Outer shell of a robot hand's base, 60 a year, indoors. It roofs the gear room and carries two swinging arms. Millimetres from the hand's axis and mounting face.

- Foot: spigot 84.45 across, heights 6.5–13, shell rests on its top; M2 threads at 100°, 220°, 340°, height 10.5.
- Arms sweep above 26. Bearings 15 × 21 × 4 at (0, ±25), tops at 25; gears 32.5 across beneath, heights 16.3–19.8, hubs 17 across.
- Frame on top at 25: pilot 20.97 at (−18.27, 0); 2 mm dowel (9.5, 9.3); M2.5 screws from below (20.5, ±10), from above (−30.5, ±8.7).
- M3 studs (−4.90, −5.35), (4.44, 2.18); M2 guard screws (14, ±9.5).
- Lead passages: 8 at (17, 0), 4 at (−37.5, 0), 5 wide from the pilot to x = −31.
- Light pipe 3, at 270°, height 10.5.
- Cable socket at 25°, height 15: cut-out 9.1, flats 8.3; flange 10, nut 11 across flats. It takes the cable's pull.

Load: 70 N pull, 8 N m tilt.

The shell is a round cup with precise seats in its roof, so I turn it from 6061 and finish it on the mill. All roof seats and the two M3 stud threads are cut in one set-up, because together they set the gears' centre distances.

The gears reach 25 + 16.25 = 41.25 mm from the axis; a room 83.2 mm across clears them by 0.35. With an outside of 89 the wall there is 2.9 mm. The top stops at 25, 1 mm under the arms.

The roof is 4.8 mm thick where it holds bearings, pilot and threads, and thinned to 1.7 elsewhere to save weight. Each bearing is bonded in a 21.02 bore, on a ledge 0.8 mm thick.

At the socket the round wall is cut flat inside and out, to 1.8 mm, so that flange and nut clamp it squarely. The cut-out's flats keep the socket from turning. Three countersunk M2 screws, loaded across their shanks, hold the shell to the foot.

The model, in build123d:

```python
"""Base shell. Its wall is clamped between the inlet's flange and nut, so that it takes the cable's pull. The hole is the LEMO 0B cut-out, 9.1 with flats 8.3 apart."""

import math
from typing import NamedTuple
from build123d import *

SPREAD_Y = 25
BASE_D, BASE_LOW, BASE_TOP, BASE_ROUND = 89, 6.5, 25, 1
ROOM_D, ROOF_Z, BOSS_Z = 83.2, 23.3, 20.2
SPIGOT_D, SPIGOT_TOP = 84.5, 13
SIDE_Z, SIDE_SCREW_ANGLES, LAMP_ANGLE, LAMP_D = 10.5, (100, 220, 340), 270, 3
INLET_ANGLE, INLET_Z, INLET_SEAT, INLET_WALL, NUT_ROOM = 25, 15, 44.15, 1.8, 13.4  # in the base's side
INLET_THREAD = 9
INLET_FLATS = 8.2
INLET_FLANGE = (10, 1.2)
TOWER_SCREW_X = -30.5
TOWER_SCREW_Y = 8.7
WIRE_BORE = 8
PINION_TEETH = 16
SPUR_MODULE = 0.3
LEAD_WAY_R = 9.6
LEAD_WAY_D = 5
REDUCTION_TEETH, CLUSTER_TEETH, IDLER_TEETH, SPREAD_TEETH = 80, 18, 30, 63
SPREAD_MODULE = 0.5
CLUSTER_ANGLE = 104
SPREAD_BOSS_D = 21
F3_LEAD_X = 17
PALM_LEAD_X = -37.5
B6702 = (15, 21, 4)
PITCH = {1.6: 0.35, 2: 0.4, 2.5: 0.45, 3: 0.5}
FLAT_HEAD = {1.6: (3, 3.6), 2: (3.8, 4.4)}
LEAD_IN = 0.3
HEAD_SUNK = 0.2
GLUE_GAP = 0.02
Z = Vector(0, 0, 1)


def polar(radius, angle, centre=(0, 0)):
    return centre[0] + radius * math.cos(math.radians(angle)), centre[1] + radius * math.sin(math.radians(angle))


def heading(a, b):
    return math.degrees(math.atan2(b[1] - a[1], b[0] - a[0]))


def apex(a, to_a, b, to_b):
    """The point at these distances from a and b, to the right of the way from a to b."""
    span = math.dist(a, b)
    return polar(to_a, heading(a, b) - math.degrees(math.acos((to_a**2 + span**2 - to_b**2) / (2 * to_a * span))), a)


def centres(module, teeth, other):
    return module * (teeth + other) / 2


F1_AXIS, F2_AXIS = (0, SPREAD_Y), (0, -SPREAD_Y)
CLUSTER = polar(centres(SPREAD_MODULE, SPREAD_TEETH, CLUSTER_TEETH), CLUSTER_ANGLE, F2_AXIS)
IDLER = apex(CLUSTER, centres(SPREAD_MODULE, CLUSTER_TEETH, IDLER_TEETH), F1_AXIS, centres(SPREAD_MODULE, IDLER_TEETH, SPREAD_TEETH))
SPREAD_MOTOR = (CLUSTER[0] - math.sqrt(centres(SPUR_MODULE, PINION_TEETH, REDUCTION_TEETH) ** 2 - CLUSTER[1] ** 2), 0)
SPREAD_LEAD_WAY = polar(LEAD_WAY_R, 180, SPREAD_MOTOR)


def level(z):
    return Plane.XY.offset(z)


def prism(face, view, start, end, mode=Mode.ADD):
    """Extrudes a sketch from one level, flank or cross plane to another."""
    extrude(view(start) * face, amount=abs(end - start), dir=view(end).origin - view(start).origin, mode=mode)


def outline(*corners):
    with BuildSketch(mode=Mode.PRIVATE) as sketch:
        Polygon(*corners, align=None)
    return sketch.sketch


def disc(d, *places):
    with BuildSketch(mode=Mode.PRIVATE) as sketch:
        with Locations(*(places or [(0, 0)])):
            Circle(d / 2)
    return sketch.sketch


def oblong(x0, x1, y0, y1, corner=0):
    with BuildSketch(mode=Mode.PRIVATE) as sketch:
        with Locations(((x0 + x1) / 2, (y0 + y1) / 2)):
            Rectangle(abs(x1 - x0), abs(y1 - y0))
        if corner:
            fillet(sketch.vertices(), corner)
    return sketch.sketch


def track(width, *points):
    """What a cutter of this width leaves along the points."""
    with BuildSketch(mode=Mode.PRIVATE) as sketch:
        for a, b in zip(points, points[1:]):
            with Locations(((a[0] + b[0]) / 2, (a[1] + b[1]) / 2)):
                SlotCenterToCenter(math.dist(a, b), width, rotation=heading(a, b))
    return sketch.sketch


def stepped(start, *steps, lead=LEAD_IN):
    """The (radius, z) line of a shaft, from steps (diameter, end), with a chamfer at both ends; lead is negative for a bore."""
    line = []
    for d, end in steps:
        line += [(d / 2, start), (d / 2, end)]
        start = end
    (r0, z0), (r1, z1) = line[0], line[-1]
    return [(r0 - lead, z0), (r0, z0 + abs(lead)), *line[1:-1], (r1, z1 - abs(lead)), (r1 - lead, z1)] if lead else line


def turned(outside, inside=None, mode=Mode.ADD):
    """Revolves what lies between two (radius, z) lines, both with z rising."""
    inside = inside or [(0, outside[0][1]), (0, outside[-1][1])]
    revolve(Plane.XZ * outline(*dict.fromkeys(outside + inside[::-1])), Axis.Z, mode=mode)


class Bore(NamedTuple):
    """A hole from its mouth along a way. kind: drill, ream, tap, flat (flat floor) or seat (flat floor, fine bored). sink: diameter of its 90 degree mouth."""

    at: Vector
    way: Vector
    d: float
    depth: float
    kind: str = "drill"
    sink: float = 0
    through: bool = False

    @property
    def drill_d(self):
        return {"tap": self.d - PITCH.get(self.d, 0), "ream": round(self.d - 0.2, 1)}.get(self.kind, self.d)

    @property
    def drill_depth(self):
        return self.depth + (0 if self.through else {"tap": 2 * PITCH.get(self.d, 0), "ream": 0.6}.get(self.kind, 0))

    def place(self, deeper=0):
        """Where a screw or pin sits in it, its own z pointing out of the hole."""
        return Location(Plane(self.at + self.way * deeper, z_dir=-self.way))


def bores(points, way, d, depth, kind="drill", sink=0, through=False):
    sink = sink or (d + 2 * LEAD_IN) * (kind in ("ream", "seat"))
    return [Bore(Vector(p), Vector(way), d, depth, kind, sink, through) for p in points]


def countersunk(points, way, d, depth, sunk=0):
    return bores(points, way, d + 0.2, depth, sink=FLAT_HEAD[d][1] + 2 * sunk, through=True)


def drill(holes):
    for hole in holes:
        r, core, mouth = hole.d / 2, hole.drill_d / 2, max(hole.sink - hole.d, 0) / 2
        wall = [(0, 0.05), (r + mouth + 0.05 * bool(mouth), 0.05), (r, -mouth), (r, -hole.depth)]
        if hole.through or hole.kind in ("flat", "seat"):
            floor = [(0, -hole.depth)]
        else:
            floor = [(core, -hole.depth), (core, -hole.drill_depth), (0, -hole.drill_depth - core * math.tan(math.radians(20)))]
        place = hole.place()
        revolve(place * (Plane.XZ * outline(*dict.fromkeys(wall + floor))), Axis(hole.at, hole.way), mode=Mode.SUBTRACT)


def radial(angles, radius, z, maker):
    """Holes that point at the hand's axis."""
    return [hole for a in angles for hole in maker([(*polar(radius, a), z)], -Vector(polar(1, a)))]


def at_inlet(x):
    """A cross plane square to the inlet, with its origin on the inlet's axis."""
    return Plane((*polar(x, INLET_ANGLE), INLET_Z), x_dir=polar(1, INLET_ANGLE + 90), z_dir=polar(1, INLET_ANGLE))


def inlet_section(play=0):
    return disc(INLET_THREAD + 2 * play) & oblong(-INLET_THREAD, INLET_THREAD, -INLET_FLATS / 2 - play, INLET_FLATS / 2 + play)


SHELL_OUTSIDE = [*stepped(BASE_LOW, (BASE_D, BASE_TOP), lead=0.6)[:2], (BASE_D / 2, BASE_TOP)]
SHELL_INSIDE = [*stepped(BASE_LOW, (SPIGOT_D, SPIGOT_TOP), (ROOM_D, BOSS_Z), lead=-LEAD_IN)[:-2], (ROOM_D / 2, BOSS_Z), (0, BOSS_Z), (0, BASE_TOP)]
FRAME_SCREWS = [(20.5, y) for y in (-10, 10)]
TOWER_SCREWS = [(TOWER_SCREW_X, y) for y in (-TOWER_SCREW_Y, TOWER_SCREW_Y)]
FRAME_DOWEL = (9.5, 9.3)
GUARD_SCREWS = [(14, y) for y in (-9.5, 9.5)]
SHELL_SCREW_HOLES = radial(SIDE_SCREW_ANGLES, BASE_D / 2, SIDE_Z, lambda at, way: countersunk(at, way, 2, 2.5, HEAD_SUNK))
SHELL_HOLES = [
    *bores([(*p, BASE_TOP) for p in (F1_AXIS, F2_AXIS)], -Z, B6702[1] + GLUE_GAP, B6702[2], "seat"),
    *bores([(*p, BASE_TOP - B6702[2]) for p in (F1_AXIS, F2_AXIS)], -Z, 19.4, BASE_TOP - B6702[2] - BOSS_Z, "flat", through=True),
    *bores([(*SPREAD_MOTOR, BASE_TOP)], -Z, SPREAD_BOSS_D, BASE_TOP - BOSS_Z, "seat", through=True),
    *bores([(*p, BASE_TOP) for p in TOWER_SCREWS], -Z, 2.5, BASE_TOP - BOSS_Z, "tap", through=True),
    *bores([(*p, BASE_TOP) for p in (CLUSTER, IDLER)], -Z, 3, BASE_TOP - BOSS_Z, "tap", through=True),
    *bores([(*p, BASE_TOP) for p in FRAME_SCREWS], -Z, 2.7, BASE_TOP - ROOF_Z, through=True),
    *bores([(*FRAME_DOWEL, BASE_TOP)], -Z, 2, 3, "ream"),
    *bores([(F3_LEAD_X, 0, BASE_TOP)], -Z, WIRE_BORE, BASE_TOP - BOSS_Z, sink=WIRE_BORE + 0.6, through=True),
    *bores([(*p, BASE_TOP) for p in GUARD_SCREWS], -Z, 2, BASE_TOP - BOSS_Z, "tap", through=True),
    *bores([(PALM_LEAD_X, 0, BASE_TOP)], -Z, 4, BASE_TOP - ROOF_Z, through=True),
    *SHELL_SCREW_HOLES,
    *radial([LAMP_ANGLE], BASE_D / 2, SIDE_Z, lambda at, way: bores(at, way, LAMP_D + 0.1, 2.5, through=True)),
]

with BuildPart() as shell:
    turned(SHELL_OUTSIDE, SHELL_INSIDE)
    fillet(shell.edges().group_by(Axis.Z)[-1], BASE_ROUND)
    with BuildSketch(level(BOSS_Z)) as roof:
        Circle(ROOM_D / 2)
        add(oblong(-34, F3_LEAD_X + 0.5, -12.2, 12.2, 3), mode=Mode.SUBTRACT)
        add(track(23, F1_AXIS, F2_AXIS), mode=Mode.SUBTRACT)
        fillet(roof.vertices().filter_by(lambda v: abs(abs(v.X) - 11.5) < 0.01 and abs(v.Y) < 13), 2.6)
    extrude(amount=ROOF_Z - BOSS_Z, mode=Mode.SUBTRACT)
    nut_seat = oblong(ROOM_D / 2 - 6, INLET_SEAT - INLET_WALL, -NUT_ROOM / 2 - 2.6, NUT_ROOM / 2 + 2.6, 2.6).rotate(Axis.Z, INLET_ANGLE)
    prism(nut_seat, level, BASE_LOW, ROOF_Z, Mode.SUBTRACT)
    prism(disc(INLET_FLANGE[0] + 0.4), at_inlet, INLET_SEAT, BASE_D / 2 + 1, Mode.SUBTRACT)
    with BuildSketch(at_inlet(INLET_SEAT)) as cut_out:
        add(inlet_section(0.05))
        fillet(cut_out.vertices().filter_by(lambda v: abs(v.Y) > 1), 1.6)
    extrude(amount=-2 * INLET_WALL, mode=Mode.SUBTRACT)
    drill(SHELL_HOLES)
    prism(track(LEAD_WAY_D + 0.4, SPREAD_MOTOR, polar(1, 180, SPREAD_LEAD_WAY)), level, BOSS_Z, BASE_TOP, Mode.SUBTRACT)

result = shell.part
```
